- Screw-on top of a cream dispenser; carries outlet valve, gas inlet and squeeze lever. 50,000 a year.
- Datum: a point on the neck's axis. Outlet and inlet axes leave it 30° either side of upright.
- Neck: M48 × 2 from −6.5 to 4.2 mm; 45.4 mm rim at 7.7 mm squeezes a 3.5 mm gasket (40 to 48.3 mm) by 0.7.
- Outlet, along its axis: 13 mm valve foot stops at 17 mm; 10.6 mm seal; 8.95 mm stem with 7.94 mm hexagon; 11.6 mm spring seated at 34.5; 14.3 mm sliding cap stops at 42.5.
- Inlet: valve flange 14.7 mm, seated at 36.5; 8.95 mm shank to 18.5; M16 × 1 clamp ring; holder thread M22 × 1.5 from 45.6.
- Lever: cheeks 18.6 mm apart; 2.9 mm pin, 6 mm toward the outlet, 47.2 up; 650 N. Its lip, 15° above level with the valve shut, meets the lug when the handle is raised 4°.
- Grip band: silicone, stretched into a 55 mm groove from −8.3 to 14.5 mm; flush with the rims, 59.6 mm below and 62.4 mm above.
- 30 bar; 400 N into the inlet.
- Gas must vent before the thread releases.
- Cream, dishwasher.

Two bosses at 30°, a pivot lug and a domed cap would waste most of a bar if they were milled. Investment casting in 304 gives the shape at once. The bosses are cast solid, and everything that seals, slides or screws is then cut.

The outlet bore has a 30° conical seat, from 12 down to 9 mm, which centres the seal. The 13 mm foot can't pass it. A 9 mm guide follows, then a hexagon 8 mm across flats that stops the stem turning, and a 14.5 mm pocket for spring and cap. The inlet is a stepped bore with a lead-in for the shank's O-ring.

The gasket lies in a 48 mm recess. Below it a 45.8 mm land passes the neck with 0.2 mm a side and keeps the gasket from being pushed out.

A 3 mm notch across the neck thread lets gas out while the thread still holds. It ends below that land. The lug is 18 mm wide, which leaves 0.3 mm beside each cheek.

CAD program (FreeCAD, mm):

```python
"""Head."""

import math

import FreeCAD as App
import Part
from FreeCAD import Vector

neck_thread = 48
splay = 30
skirt_z, band_z0, band_z1, rim_z, dome_z = -10, -8.3, 14.5, 17, 22.7
lower_rim_d = 59.6
upper_rim_d = 62.4
rim_r = 0.6
groove_d = 55
entry_d, entry_z, neck_relief_z, backing_d, backing_z = 48.5, -4.5, 2.5, 45.8, 5.5  # plain entry, thread relief, and the land that backs the gasket
recess_d, gasket_z, ceiling_d, cove_z, ceiling_z, cove_r = 48, 10.5, 40, 16.5, 19.5, 3
vent_d = 3  # notch across the thread that lets gas out before the head comes off
gasket_t = 3.5
lug_w, lug_r, saddle_z, throat_x, throat_r, edge_r = 18, 5.2, 24.3, -1.4, 8, 1
saddle_blend, dome_blend = 3, 1
knuckle_r = 3.1
pivot = Vector(-6, 0, 47.2)
boss_s = 42.5
seat_s, seat_pad_d, seat_d, seat_angle, guide_d, pocket_s, pocket_d = 17, 15, 12, 30, 9, 34.5, 14.5
hex_af = 8
hex_s = 29.5
lip_angle = 15
lip_play = 4
pivot_hole = 3
inlet_d = 22.2
inlet_thread = 22
inlet_s = 53
inlet_relief_s = 42.5
inlet_relief_d = 19.8
inlet_relief_w = 2.5
mouth_d, mouth_s, keeper_thread, keeper_tap_s, floor_s, fine_pitch = 17.5, 47.5, 16, 38.3, 36.5, 1  # M16 x 1
exit_s, exit_pad_d, seal_lead_d, seal_lead = 18.5, 11, 10.1, 1.5  # the valve's bore, with a lead-in for its O-ring
OUTLET, INLET = -splay, splay


def polar(length, angle):
    return Vector(length * math.cos(math.radians(angle)), 0, length * math.sin(math.radians(angle)))


def on_outlet(u, s):
    """Side view of the place s along the outlet axis and u toward the pivot."""
    return polar(u, splay) + polar(s, splay + 90)


def tilt(piece, angle):
    """Lean a piece that stands on the Z axis over to the outlet or inlet axis."""
    return piece.rotated(Vector(0, 0, 0), Vector(0, 1, 0), angle)


def arc(centre, radius, start, end):
    """Start, middle and end of an arc in the XZ plane."""
    return tuple(centre + polar(radius, angle) for angle in (start, (start + end) / 2, end))


def outline(*path):
    """Face in the XZ plane; straight lines join the points and arcs of the path."""
    path = [step if isinstance(step, tuple) else (step,) for step in path]
    edges = []
    for step, following in zip(path, path[1:] + path[:1]):
        if len(step) == 3:
            edges.append(Part.Arc(*step).toShape())
        if step[-1].distanceToPoint(following[0]) > 1e-6:
            edges.append(Part.LineSegment(step[-1], following[0]).toShape())
    return Part.Face(Part.Wire(edges))


def spin(face):
    return face.revolve(Vector(0, 0, 0), Vector(0, 0, 1), 360)


def turned(*points):
    """The round piece revolved from a half section; a point is (diameter, height)."""
    return spin(outline(*[Vector(d / 2, 0, z) for d, z in points]))


def rod(d, bottom, top):
    """Cylinder on the Z axis."""
    return Part.makeCylinder(d / 2, top - bottom, Vector(0, 0, bottom))


def crown(radius, edge_z, top_z, corner_r):
    """Rounded corner, then the arc that is level at the Z axis and falls to the edge."""
    drop = top_z - edge_z
    arc_r = (radius**2 + drop**2) / (2 * drop)
    centre = Vector(0, 0, top_z - arc_r)
    join = math.degrees(math.acos((radius - corner_r) / (arc_r - corner_r)))
    corner = centre + polar(arc_r - corner_r, join)
    return arc(corner, corner_r, 0, join), arc(centre, arc_r, join, 90)


def head_lug():
    """Outlet boss, pivot lug and the saddle that runs on to the inlet boss."""
    ledge, throat = lip_angle - lip_play, Vector(throat_x, 0, saddle_z + throat_r)
    span = throat - pivot
    under_nose = math.degrees(math.atan2(span.z, span.x) + math.acos((lug_r + throat_r) / span.Length))
    root, top, far = on_outlet(-lug_w / 2, seat_s), on_outlet(-lug_w / 2, boss_s), Vector(lug_w / 2, 0, saddle_z)
    heel = on_outlet(pivot.dot(on_outlet(1, 0)) - knuckle_r, boss_s)
    # the ledge is rounded at its tip, and hollowed at its root like the heel
    tip_r, hollow_r = edge_r + 0.1, 0.4
    tip_angle = ledge - math.degrees(math.asin(tip_r / (lug_r - tip_r)))
    hollow_angle = ledge + math.degrees(math.asin(hollow_r / (knuckle_r + hollow_r)))
    side = outline(
        far,
        Vector(far.x, 0, root.z),
        root,
        top,
        arc(heel + on_outlet(-hollow_r, hollow_r), hollow_r, splay - 90, splay),
        arc(pivot, knuckle_r, 180 + splay, hollow_angle),
        arc(pivot + polar(knuckle_r + hollow_r, hollow_angle), hollow_r, hollow_angle + 180, ledge + 270),
        arc(pivot + polar(lug_r - tip_r, tip_angle), tip_r, ledge + 90, tip_angle),
        arc(pivot, lug_r, tip_angle, under_nose),
        arc(throat, throat_r, 180 + under_nose, 270),
    )
    lug = side.translated(Vector(0, -lug_w / 2, 0)).extrude(Vector(0, lug_w, 0))
    # round the back of the outlet boss, then the rim of the whole lug
    back = [e for e in lug.Edges if abs(e.CenterOfMass.x - (root.x + top.x) / 2) < 1e-3]
    lug = lug.makeFillet(lug_w / 2 - 0.01, back)
    rim = [e for e in lug.Edges if isinstance(e.Curve, Part.Circle) and abs(e.Curve.Radius - throat_r) < 1e-3]
    return lug.makeFillet(edge_r, rim)


def head_casting():
    """The head's outside and ceiling, before its bores and threads are cut."""
    head = head_lug().fuse(tilt(rod(inlet_d, seat_s, inlet_s), INLET))
    saddle = [e for e in head.Edges if abs(e.CenterOfMass.z - saddle_z) < 1e-3 and isinstance(e.Curve, Part.Ellipse)]
    head = head.makeFillet(saddle_blend, saddle)
    section = outline(
        Vector(0, 0, skirt_z),
        arc(Vector(lower_rim_d / 2 - rim_r, 0, skirt_z + rim_r), rim_r, -90, 0),
        Vector(lower_rim_d / 2, 0, band_z0),
        arc(Vector(groove_d / 2 + rim_r, 0, band_z0 + rim_r), rim_r, 270, 180),
        arc(Vector(groove_d / 2 + rim_r, 0, band_z1 - rim_r), rim_r, 180, 90),
        Vector(upper_rim_d / 2, 0, band_z1),
        *crown(upper_rim_d / 2, rim_z, dome_z, rim_r),
    )
    head = head.fuse(spin(section))
    # the line where the bosses and the lug rise out of the dome
    foot = [
        e
        for f in head.Faces if isinstance(f.Surface, Part.Sphere)
        for e in f.Edges if all(math.hypot(v.X, v.Y) < groove_d / 2 for v in e.Vertexes)
    ]
    head = head.makeFillet(dome_blend, foot)
    return head.cut(head_room())


def head_room():
    """The hollow under the ceiling, with a pad for each valve and the vent notch."""
    section = outline(
        Vector(0, 0, skirt_z),
        Vector(ceiling_d / 2, 0, skirt_z),
        *crown(ceiling_d / 2, cove_z, ceiling_z, cove_r),
    )
    room = spin(section)
    for axis, s, d in ((OUTLET, seat_s, seat_pad_d), (INLET, exit_s, exit_pad_d)):
        room = room.cut(tilt(Part.makeCone(d / 2, d / 2 + 6, 10, Vector(0, 0, s)), axis))
    return room.fuse(rod(vent_d, skirt_z, neck_relief_z + 1).translated(Vector(0, -neck_thread / 2, 0)))


seat_depth = (seat_d - guide_d) / 2 / math.tan(math.radians(seat_angle))
recess_z = gasket_z - gasket_t
inlet_bores = [(mouth_d, mouth_s), (keeper_thread, keeper_tap_s), (keeper_thread - fine_pitch, floor_s), (guide_d, exit_s - 1)]


def outlet_bore():
    bore = turned((0, seat_s - 3), (seat_d, seat_s - 3), (seat_d, seat_s), (guide_d, seat_s + seat_depth),
                  (guide_d, hex_s), (0, hex_s))
    hex_r = hex_af / 2 / math.cos(math.radians(30))
    corners = [Vector(hex_r * math.cos(math.radians(a)), hex_r * math.sin(math.radians(a)), hex_s) for a in range(0, 360, 60)]
    hexagon = Part.Face(Part.makePolygon(corners + corners[:1])).extrude(Vector(0, 0, pocket_s - hex_s))
    return bore.fuse(hexagon).fuse(rod(pocket_d, pocket_s, boss_s + 1))


def inlet_cut():
    relief_top = inlet_relief_s + inlet_relief_w
    return turned((inlet_d + 1, inlet_relief_s), (inlet_relief_d, inlet_relief_s), (inlet_relief_d, relief_top), (inlet_thread, relief_top),
                  (inlet_thread, inlet_s - 1), (inlet_thread - 2, inlet_s), (inlet_d + 1, inlet_s))


head = head_casting()
# entry, neck thread and its relief, backing land and gasket recess
head = head.cut(
    turned((0, skirt_z), (entry_d + 1, skirt_z), (entry_d, skirt_z + 0.5), (entry_d, entry_z), (neck_thread, entry_z + 0.25),
           (neck_thread, neck_relief_z), (entry_d, neck_relief_z), (entry_d, backing_z), (backing_d, backing_z), (backing_d, recess_z),
           (recess_d, recess_z), (recess_d, gasket_z), (ceiling_d, gasket_z), (ceiling_d, recess_z), (0, recess_z))
)
# outlet: conical seat, guide bore, hexagon and spring pocket
head = head.cut(tilt(outlet_bore(), OUTLET))
# inlet: the holder's thread with its relief, and the stepped bore for the valve
head = head.cut(tilt(inlet_cut(), INLET))
for d, s in inlet_bores:
    head = head.cut(tilt(rod(d, s, inlet_s), INLET))
head = head.cut(
    tilt(Part.makeCone(guide_d / 2, seal_lead_d / 2, seal_lead, Vector(0, 0, floor_s - seal_lead)), INLET)
)
head = head.cut(
    Part.makeCylinder(pivot_hole / 2, 2 * lug_w, pivot - Vector(0, lug_w, 0), Vector(0, 1, 0))
)

result = head
Part.show(result)
```
